A gripper carries 50 kg bags on two facing combs of ten fingers. Design one finger.

It is screwed to the inner faces of two 20 mm square bars by one M6 screw in each, 96 mm apart. With the jaw shut, those faces lean 35° from vertical, the lower end inward. The part under the bag must then lie level, 40 to 55 mm below the lower screw. The grip's middle plane is 205 mm inward from that screw; the opposite finger comes to the same plane, and the tips must not touch but may leave at most 25 mm open.

Fingers dip between conveyor rollers with 30 mm gaps, at 80 mm pitch. Allow 75 N anywhere along the finger, for an uneven bag swung sideways. Paper and woven bags must not tear, sand and cement rub all day, and rollers get hit now and then. 8,000 a year.

A bent strip does the whole job: one leg on the bars, the other under the bag. It is 25 mm wide, so 2.5 mm stays free on each side between rollers.

At the lower screw hole 75 N at the tip, 198 mm away, bends a 5 mm strip by about 200 MPa. Mild steel would be close to yielding there. Wear steel of 450 HB has ample reserve, springs back after a knock and resists the grit.

The strip is laser-cut and bent once by 55°, which brings the tine level when the leg leans 35°. The inner radius is 25 mm, five times the thickness, as such hard steel cracks in a tight bend. Both legs are 150 mm long. The tip then ends 7.5 mm short of the middle plane, and two tips stand 15 mm apart.

The tip's corners are rounded by 10 mm to spare the bags. Left square by the laser, the edges along the tine and across its tip could cut paper and woven bags, as the steel is so hard. So the strip's edges are rounded by 1 mm all round, on both faces, before it is bent. Two 6.6 mm holes take the screws.

The part in build123d (millimetres):

```python
"""Finger, with the leg for the bars laid flat along -X and its lower end toward +X.

The bars touch its underside, Z = 0; the lower screw is at X = -44, and the bend starts at X = 0.
"""

import math
from typing import NamedTuple
from build123d import *

DRAFT = 1.5
LEAD_IN = 1
DOWEL_FLOAT = 2  # the second dowel of a pair stands in a slot that is so much longer than wide, and points at the first
PORT = 16.66
PITCH = {3: 0.5, 4: 0.7, 5: 0.8, 6: 1, 8: 1.25, 10: 1.5, 12: 1.75, 16: 2, 20: 2.5, 24: 3, PORT: 1.337}  # ISO 261
CLEARANCE = {3: 3.4, 4: 4.5, 5: 5.5, 6: 6.6, 8: 9, 10: 11, 12: 13.5, 16: 17.5, 20: 22}  # ISO 273
DRILL_POINT = 140
BAR = 20
BAR_DROPS = (59, 155)
FINGER_W = 25
FINGER_T = 5
FINGER_LEGS = (150, 150)
FINGER_BEND = 55
FINGER_R = 25


def polar(r, angle, about=(0, 0)):
    return (about[0] + r * math.cos(math.radians(angle)), about[1] + r * math.sin(math.radians(angle)))


def both(v):
    return (-v, v)


def facing(origin, way, along=None):
    """A plane whose Z is way."""
    return Plane(origin, x_dir=along or ((0, 1, 0) if way[0] else (1, 0, 0)), z_dir=way)


def up(z, at=(0, 0), turn=0):
    return facing((*at, z), (0, 0, 1), (*polar(1, turn), 0))


def belt(wheels):
    """The way anticlockwise round wheels (x, y, r), where a negative r is a hollow: each wheel, where its arc starts, the arc's angle, and the straight after it."""
    if len(wheels) == 1:
        return [(wheels[0], 0, 360, 0)]
    pairs = [(a, b, math.dist(a[:2], b[:2])) for a, b in zip(wheels, wheels[1:] + wheels[:1])]
    ends = [math.degrees(math.atan2(b[1] - a[1], b[0] - a[0]) - math.acos((a[2] - b[2]) / gap)) for a, b, gap in pairs]
    return [(a, start, (end - start) % math.copysign(360, a[2]), math.sqrt(gap ** 2 - (a[2] - b[2]) ** 2)) for (a, b, gap), start, end in zip(pairs, ends[-1:] + ends, ends)]


def slot(x, y, length, height):
    return [(x + s * (length - height) / 2, y, height / 2) for s in both(1)]


def slab(wheels, z0, z1, parting, edges=(0, 0), draft=DRAFT):
    """A cast plate from z0 to z1 whose outline at parting is a belt round the wheels; it leans in from there, and has rounded edges."""
    flank = [(-abs(z - parting) * math.tan(math.radians(draft)), z) for z in sorted({z0, z1, min(max(parting, z0), z1)})]
    for k, r in zip((0, -1), edges):
        flank[k] += (r,) * bool(r)
    flank = [e for e in half_section([(-999, z0), *flank, (-999, z1)]).edges() if e.center().X > -100]
    faces = []
    for (x, y, r), start, sweep, run in belt(wheels):
        faces += [Face.revolve(e.moved(Pos(r, 0)), abs(sweep), Axis((0, 0, 0), (0, 0, r))).moved(up(0, (x, y), start).location) for e in flank]
        faces += [Face.extrude(e.moved(up(0, polar(r, start + sweep, (x, y)), start + sweep).location), (*polar(run, start + sweep + 90), 0)) for e in flank if run]
    rims = [[e for f in faces for e in f.edges() if abs(e.center().Z - z) < 1e-4] for z in (z0, z1)]
    return Solid(Shell(faces + [Face(Wire(rim)) for rim in rims]))


def half_section(profile):
    """The face on XZ inside points (r, z), or (r, z, corner radius)."""
    face = Face(Wire.make_polygon([(p[0], 0, p[1]) for p in profile]))
    for r, z, radius in (p for p in profile if len(p) == 3):
        face = face.fillet_2d(radius, [face.vertices().sort_by_distance((r, 0, z))[0]])
    return face


def spun(profile, on=Plane.XY):
    return Solid.revolve(half_section(profile), 360, Axis.Z).moved(on.location)


def peg(d, z0, z1, at=(0, 0), on=Plane.XY):
    return Solid.make_cylinder(d / 2, z1 - z0, up(z0, at)).moved(on.location)


def brick(xs, ys, zs):
    return Solid.make_box(xs[1] - xs[0], ys[1] - ys[0], zs[1] - zs[0], up(zs[0], (xs[0], ys[0])))


class Cut(NamedTuple):
    """A machined feature at spots of a plane whose Z points out of the metal."""
    kind: str
    on: Plane
    d: float
    depth: float
    spots: list = [(0, 0)]
    free: float = 0  # the diameter that is open already, over the whole depth
    floor: float = 0  # the diameter at which a seat's floor begins
    thread: float = 0  # length of a thread
    fit: bool = False
    in_line: bool = False  # finished in one holding with the others on its axis
    point: float = DRILL_POINT


def drilled(on, d, depth, spots=((0, 0),)):
    return Cut("drill", on, d, depth, list(spots))


def slot_outline(cut):
    return slot(0, 0, cut.d + DOWEL_FLOAT, cut.d)


def pilot(cut):
    """Diameter and full depth of the drill that opens a hole."""
    if cut.kind == "tap":
        return round(cut.d - PITCH[cut.d], 1), cut.depth
    return (cut.d - 0.3, cut.depth + 0.5) if cut.kind == "ream" else (cut.d, cut.depth)


def point_length(d, angle=DRILL_POINT):
    return d / 2 / math.tan(math.radians(angle / 2))


def swarf(cut):
    """What one feature takes away, about its own origin."""
    if cut.kind == "face":
        return brick(both(cut.d[0] / 2), both(cut.d[1] / 2), (0, cut.depth + 1)) if isinstance(cut.d, tuple) else peg(cut.d, 0, cut.depth + 1)
    r = cut.d / 2
    if cut.kind == "slot":
        mouth = slab(slot_outline(cut._replace(d=cut.d + 4 * LEAD_IN)), -LEAD_IN, LEAD_IN, LEAD_IN, draft=45)
        return Solid.extrude(outline_face(slot_outline(cut)), (0, 0, -cut.depth)).fuse(mouth)
    if cut.kind in ("seat", "sink"):
        mouth = [(r, -LEAD_IN), (r + LEAD_IN + 0.5, 0.5)] if cut.fit else [(r, 0.5)]
        return spun([(0, -cut.depth), (r, -cut.depth), *mouth, (0, 0.5)])
    d, depth = pilot(cut)
    wide = {"tap": cut.thread, "ream": cut.depth}.get(cut.kind)
    return spun([(0, -depth - point_length(d, cut.point)), (d / 2, -depth), *([(d / 2, -wide), (r, -wide)] if wide else []), (r, 0.5), (0, 0.5)])


def machine(cuts):
    """Takes the features out of the piece that is being built."""
    add([swarf(c).moved(c.on.location * Pos(*s)) for c in cuts for s in c.spots], mode=Mode.SUBTRACT)


def outline_face(wheels):
    if len(wheels) == 1:
        return Face(Wire.make_circle(wheels[0][2], up(0, wheels[0][:2])))
    edges = []
    for (x, y, r), start, sweep, run in belt(wheels):
        arc = [polar(r, start + sweep * t, (x, y)) for t in (0, 0.5, 1)]
        edges += [Edge.make_three_point_arc(*arc), Edge.make_line(arc[-1], polar(run, start + sweep + 90, arc[-1]))]
    return Face(Wire(edges))


def bent_strip(t, r, legs, angle):
    """The side of a strip that lies along -X with its underside on Z = 0, and bends up by angle at X = 0."""
    with BuildSketch(Plane.XZ) as side:
        with BuildLine():
            inner, outer = (CenterArc((0, r + t), radius, -90, angle) for radius in (r, r + t))
            tip = Vector(*polar(legs[1], angle))
            Polyline(inner @ 0, (-legs[0], t), (-legs[0], 0), outer @ 0)
            Polyline(inner @ 1, inner @ 1 + tip, outer @ 1 + tip, outer @ 1)
        make_face()
    return side.sketch


FINGER_HOLES = [(drop - BAR_DROPS[0] + BAR / 2 - FINGER_LEGS[0], 0) for drop in BAR_DROPS]
FINGER_CORNERS = (2, 10)
FINGER_EDGE = 1  # rounding all round both faces, as square edges in such hard steel cut bags

with BuildPart() as finger:
    extrude(bent_strip(FINGER_T, FINGER_R, FINGER_LEGS, FINGER_BEND), FINGER_W / 2, both=True)
    for end, r in zip((slice(2), slice(-2, None)), FINGER_CORNERS):
        fillet(finger.edges().filter_by(lambda e: abs(e.length - FINGER_T) < 0.01).sort_by(Axis.X)[end], r)
    # all edges but the lines across the bend's ends and those through the thickness; the tip's own edges are as short as these, but lie in the middle
    rims = finger.edges().filter_by(lambda e: abs(e.length - FINGER_W) > 0.01 and (abs(e.length - FINGER_T) > 0.01 or abs(e.center().Y) < 0.01))
    fillet(rims, FINGER_EDGE)
    machine([drilled(up(FINGER_T), CLEARANCE[6], FINGER_T + 1, FINGER_HOLES)])

result = finger.part
```
